- Carries the lower pivot of a glazed end door, and backs the doorway's lower and hinge-side edges.
- The doorway is cut in a 1.5 mm steel cover. Datum: the pivot's upright axis, 8 mm behind the cover's outer face, and the doorway's lower edge.
- The lower edge runs from 439 mm in front of the axis to 12 mm behind it. There the hinge-side edge rises 683 mm.
- The door is 16 mm deep and hangs 1 mm above the lower edge. Its pivot is a 4 mm pin with a 6.2 mm shoulder that carries the weight. The tip reaches 5.5 mm below the edge.
- The door weighs about 6 kg with its glass and port, and swings outward by 112°.
- Nothing may narrow the doorway.
- 80 a year, indoors.

The cover's sheet has only a cut edge at the doorway, and the pivot stands 8 mm behind its face. Something level has to reach in under the door.

One strip of 1.5 mm DC01 does this, 13 mm wide and bent once into an L. It is welded edge-on behind the cover, along the bottom and up the hinge side. Standing square to the sheet, it also stiffens the cut edges. Its metal lies outside the doorway's outline, so the opening keeps its full size.

The pivot hole is 4.2 mm for the 4 mm pin, and the pin's shoulder rests on the strip around it. The axis is 6.5 mm from the weld. If only 13 mm of the strip's length carried the door, 60 N x 6.5 mm on a modulus of 4.9 mm³ would give 80 MPa.

The upright leg stops 1 mm short of the doorway's top. Laser cutting and one bend suit 80 a year. It is powder coated with the cover, the pivot hole plugged: a coat of 0.1 mm on the hole's wall would take all of the pin's 0.2 mm play.

CAD program (OpenSCAD, mm):

```openscad
// Door threshold. The pivot's upright axis is at x = 0, y = 187, and the
// doorway's lower edge at z = 831; the front is toward -y.

$fn = 96;

SHEET = 1.5;
END_TOP = 1542;
END_SEAM = 803;
END_DOOR = [[-250, 195], [832, 1512]];  // y, z
DOOR_GAP = 2;
PIVOT_IN = 8;
PIVOT_HOLE = 4.2;

front = END_DOOR[0][0] - DOOR_GAP;
back = END_DOOR[0][1] + 2 * DOOR_GAP;
bottom = END_DOOR[1][0] - 1;
top = END_DOOR[1][1] + DOOR_GAP;

// Points of an arc about c, from angle a to angle b.
function arc(c, r, a, b, n = $fn / 4) =
    [for (i = [0:n]) let (t = a + (b - a) * i / n) c + r * [cos(t), sin(t)]];

// Sheet bent up at the back; the inside radius is one thickness.
module fold(front, back, bottom, top, width, t = SHEET) {
    bend = [back - t, bottom + t];
    rotate([90, 0, 90])
        linear_extrude(width, center = true)
            polygon(concat(
                [[front, bottom]],
                arc(bend, t, -90, 0),
                [[back, top], [back + t, top]],
                arc(bend, 2 * t, 0, -90),
                [[front, bottom - t]]
            ));
}

// A strip behind the doorway's edge, with the hole for a pivot.
module door_frame() {
    difference() {
        fold(front, back, bottom, top - 1, 2 * (PIVOT_IN - SHEET));
        translate([0, END_DOOR[0][1] - PIVOT_IN, END_SEAM])
            cylinder(d = PIVOT_HOLE, h = END_TOP - END_SEAM);
    }
}

door_frame();
```
